A drone's flight controller, 40 mm square and 28 g, needs a steady floor above the power board. It stands on four stick-on gel dampers, 8 mm across and 0.8 N/mm each, on a 28 mm square; the floor rests on four 6 mm spacers on a 45 mm square about the same centre, with an M3 screw down through each. Connectors rise past it from the board below, the nearest with its face 29.9 mm from the centre, and the rotors shake the frame at 107 to 150 Hz. The yearly need is 40.

On its dampers the controller bounces at √(3,200 N/m / 0.028 kg) / 2π = 54 Hz, well under the rotors. That only works if the floor itself does not add a spring, so it is metal: 1.5 mm aluminium 7075-T6, laser-cut flat and anodised.

A square of 54 mm leaves 2.9 mm to the nearest connector. Its 4.5 mm corners are concentric with the 3.2 mm screw holes, which keeps the same 2.9 mm of metal all round the outside of each. The 26 mm hole in the middle saves about 2 g and stays 2.8 mm clear of the dampers, so they stick on their full faces.

The model, in CadQuery:

```python
"""Controller deck."""

import cadquery as cq

M3_CLEAR = 3.2
UPPER_T = 1.5
STACK_SQUARE = 45
DECK_W = 54
DAMPER_SQUARE = 28


def corners(x, y):
    return [(x, y), (-x, y), (-x, -y), (x, -y)]


STACK_BOLTS = corners(STACK_SQUARE / 2, STACK_SQUARE / 2)

result = (
    cq.Workplane("XY")
    .box(DECK_W, DECK_W, UPPER_T, centered=(True, True, False))
    .edges("|Z")
    .fillet((DECK_W - STACK_SQUARE) / 2)
    .faces(">Z")
    .workplane(origin=(0, 0, UPPER_T))
    .hole(2 * (DAMPER_SQUARE / 2 - 1))
    .pushPoints(STACK_BOLTS)
    .hole(M3_CLEAR)
)
```
